Between a feeding robot's forearm and its hand, an upright and a level axis cross, and this part joins what turns on them. A 36 mm spacer sits on it 31 mm above the crossing and another 28 mm in front, each with a 16 mm spigot 2.5 mm long, four M3 screws on a 28 mm circle and a 3 mm dowel at 14 mm radius; the upper one's dowel lies straight to one side with its screws at 45° to it, and the front one's dowel lies 45° up toward the opposite side, again with the screws at 45° to it. Leads run through both spigots, the covers leave 46 mm of width at the front, the hand weighs 0.55 kg about 65 mm ahead of the upright axis, and 5 N may press down 86 mm ahead and 160 mm to the side; 60 a year.

Two flat seats at a right angle call for a folded angle, open underneath so that the leads can turn from one spigot to the other. It is laser-cut from 5052, which bends without cracking, and folded once with a 3 mm inner radius.

The sheet is 3 mm thick, so the 2.5 mm spigots stay within it. Each leg is 36 mm wide like its spacer and ends in a half circle round its axis. That backs the spacer fully and leaves 5 mm to the covers on each side.

The upper leg bends most at its front screws, 10 mm from the axis: 5 × 0.076 + 5.4 × 0.055 = 0.7 N m. On 36 × 3 mm less two screw holes that is about 16 MPa. The sideways lever adds 0.8 N m of twist, some 7 MPa in shear, so both are small.

Spigot holes of 16.2 mm centre the spacers loosely. The dowels, in holes reamed in one jig, fix the angles.

The part in FreeCAD (millimetres):

```python
"""Wrist bracket."""

import FreeCAD as App
import Part
from FreeCAD import Vector
from math import cos, radians, sin

HAND_DROP = 4
CLEAR = {1.6: 2, 2: 2.4, 3: 3.4, 4: 4.5}  # ISO 273 medium; coarse for M1.6
DOWEL_SLIP = 3.05
WALL = 2
SPINDLE_BORE = 12
SPINDLE_PCD = 28
SPINDLE_DOWEL = (0, SPINDLE_PCD / 2)
FORE_FLOOR = 31
WRIST_WHEEL_Z = FORE_FLOOR + WALL + 1
SPACER_D, SPACER_T, BRACKET_T, BRACKET_R, HAND_WHEEL_Z, HAND_WHEEL_CLOCK = 36, 7, 3, 3, 35, 135
BRACKET_TOP, BRACKET_SIDE = WRIST_WHEEL_Z + HAND_DROP - SPACER_T, HAND_WHEEL_Z - SPACER_T
Y = Vector(0, 1, 0)
Z = Vector(0, 0, 1)


def polar(radius, angle):
    return radius * cos(radians(angle)), radius * sin(radians(angle))


def cross(pcd, start=45):
    """Four places on a pitch circle."""
    return [polar(pcd / 2, start + 90 * k) for k in range(4)]


def disc(seat, d, x=0, y=0):
    """A disc through the bracket's wall, its top on the seat."""
    cylinder = Part.makeCylinder(d / 2, BRACKET_T, Vector(x, y, -BRACKET_T))
    return cylinder.transformed(seat.toMatrix())


SPACER_SPIGOT = SPINDLE_BORE + 4
BRACKET_SEATS = [
    App.Placement(Vector(0, 0, BRACKET_TOP), App.Rotation()),
    App.Placement(Vector(BRACKET_SIDE, 0, 0), App.Rotation(Y, 90) * App.Rotation(Z, HAND_WHEEL_CLOCK)),
]

# The two bends share one centre
bend_x = BRACKET_SIDE - BRACKET_T - BRACKET_R
bend_z = BRACKET_TOP - BRACKET_T - BRACKET_R


def point(x, z):
    return Vector(x, -SPACER_D / 2, z)


def bend(radius):
    """A quarter circle from the side wall to the top wall."""
    dx, dz = polar(radius, 45)
    return Part.Arc(
        point(bend_x + radius, bend_z),
        point(bend_x + dx, bend_z + dz),
        point(bend_x, bend_z + radius),
    ).toShape()


inner_x, inner_z = BRACKET_SIDE - BRACKET_T, BRACKET_TOP - BRACKET_T
section = Part.Wire([
    Part.makeLine(point(0, inner_z), point(0, BRACKET_TOP)),
    Part.makeLine(point(0, BRACKET_TOP), point(bend_x, BRACKET_TOP)),
    bend(BRACKET_R + BRACKET_T),
    Part.makeLine(point(BRACKET_SIDE, bend_z), point(BRACKET_SIDE, 0)),
    Part.makeLine(point(BRACKET_SIDE, 0), point(inner_x, 0)),
    Part.makeLine(point(inner_x, 0), point(inner_x, bend_z)),
    bend(BRACKET_R),
    Part.makeLine(point(bend_x, inner_z), point(0, inner_z)),
])
bracket = Part.Face(section).extrude(Vector(0, SPACER_D, 0))
bracket = bracket.fuse([disc(seat, SPACER_D) for seat in BRACKET_SEATS]).removeSplitter()

holes = []
for seat in BRACKET_SEATS:
    holes.append(disc(seat, SPACER_SPIGOT + 0.2))
    for x, y in cross(SPINDLE_PCD):
        holes.append(disc(seat, CLEAR[3], x, y))
    holes.append(disc(seat, DOWEL_SLIP, *SPINDLE_DOWEL))
bracket = bracket.cut(holes)

result = bracket
Part.show(result)
```
